A pressure pod 170 mm across, anodised and weighing about 6 kg, hangs level under the deck of an underwater vehicle in two of these, with its axis 160 mm below the deck. A half-round strap closes each from below, with M6 screws 95 mm either side of the pod's axis; its parting line is turned 25 degrees so that the strap faces down and forward, away from a second pod. A cross beam runs under the deck from 40 to 70 mm forward of the axis, and a thruster hangs beyond it. When the vehicle is snatched at 2 g, each hanger carries 60 N. Make 40 a year, for sea water.

Sixty newtons is little, so the pod's finish and the room under the deck decide the design. Acetal does not scratch the anodising or corrode against it, and it takes threads. Each hanger is milled from 20 mm plate.

The upper half-ring fits the pod at 170 mm. Its two horns end on the turned parting line, 1 mm short of the middle, so the strap can draw tight. Each has an M6 thread 20 mm deep.

Two legs, 28 mm wide, rise to the deck with an M6 thread in each end. The aft one stands 62 mm behind the axis. The forward one can stand only 24 mm ahead of it: its outer face is then at 38 mm, 2 mm short of the beam.

Between the legs an arch takes out plastic that carries nothing. Above the pod 19 mm remains, which ties the legs together.

The part in CadQuery (millimetres):

```python
"""Pod hanger. The origin lies on the pod's axis, in the middle of the plate; x points forward, y down, z along the axis."""

import cadquery as cq

PLATE = 20
POD_D = 170
HANGER_HEIGHT = 160
SLIT = 2
CRADLE_HALF = 104
CRADLE_HORN = 28
STRAP_BOLT = 95
STRAP_LEAN = 25
HANGER_BOLTS, HANGER_LEG, HANGER_ARCH = (-62, 24), 28, -104
STRAP_PLACE = cq.Location((0, 0, 0), (0, 0, 1), -STRAP_LEAN)


def leaning(x, y):
    return (STRAP_PLACE * cq.Location((x, y, 0))).toTuple()[0][:2]


def tapped(m, pitch, length):
    """A tapped hole's body, from the origin along y."""
    d, depth = m - pitch, length + 2.5 * pitch
    return (
        cq.Workplane("XY")
        .polyline([(0, 0), (m / 2, 0), (m / 2, length), (d / 2, length), (d / 2, depth), (0, depth + 0.3 * d)])
        .close()
        .revolve(360, (0, 0, 0), (0, 1, 0))
    )


AFT_LEG, FORE_LEG = ((x - HANGER_LEG / 2, x + HANGER_LEG / 2) for x in HANGER_BOLTS)

# Corners as x, y and rounding radius
HANGER_OUTLINE = [
    (*leaning(-CRADLE_HALF, -CRADLE_HORN), 20),
    (*leaning(-CRADLE_HALF, -SLIT / 2), 0),
    (*leaning(CRADLE_HALF, -SLIT / 2), 0),
    (*leaning(CRADLE_HALF, -CRADLE_HORN), 20),
    (FORE_LEG[1], HANGER_ARCH, 20),
    (FORE_LEG[1], -HANGER_HEIGHT, 0),
    (FORE_LEG[0], -HANGER_HEIGHT, 0),
    (FORE_LEG[0], HANGER_ARCH, 20),
    (AFT_LEG[1], HANGER_ARCH, 20),
    (AFT_LEG[1], -HANGER_HEIGHT, 0),
    (AFT_LEG[0], -HANGER_HEIGHT, 0),
    (AFT_LEG[0], -85, 40),
]

seat = cq.Workplane("XY").polyline([(x, y) for x, y, _ in HANGER_OUTLINE]).close().extrude(PLATE / 2, both=True)
for x, y, radius in HANGER_OUTLINE:
    if radius:
        seat = seat.edges("|Z").edges(cq.selectors.NearestToPointSelector((x, y, 0))).fillet(radius)

seat = seat.cut(cq.Workplane("XY").circle(POD_D / 2).extrude(PLATE, both=True))

# Bolts up into the legs, and strap bolts into the leaning horns
hole = tapped(6, 1, 20)
for x in HANGER_BOLTS:
    seat = seat.cut(hole.translate((x, -HANGER_HEIGHT, 0)))

strap_hole = hole.rotate((0, 0, 0), (0, 0, 1), 180)
for x in (-STRAP_BOLT, STRAP_BOLT):
    seat = seat.cut(strap_hole.translate((x, -SLIT / 2, 0)).rotate((0, 0, 0), (0, 0, 1), -STRAP_LEAN))

result = seat
```
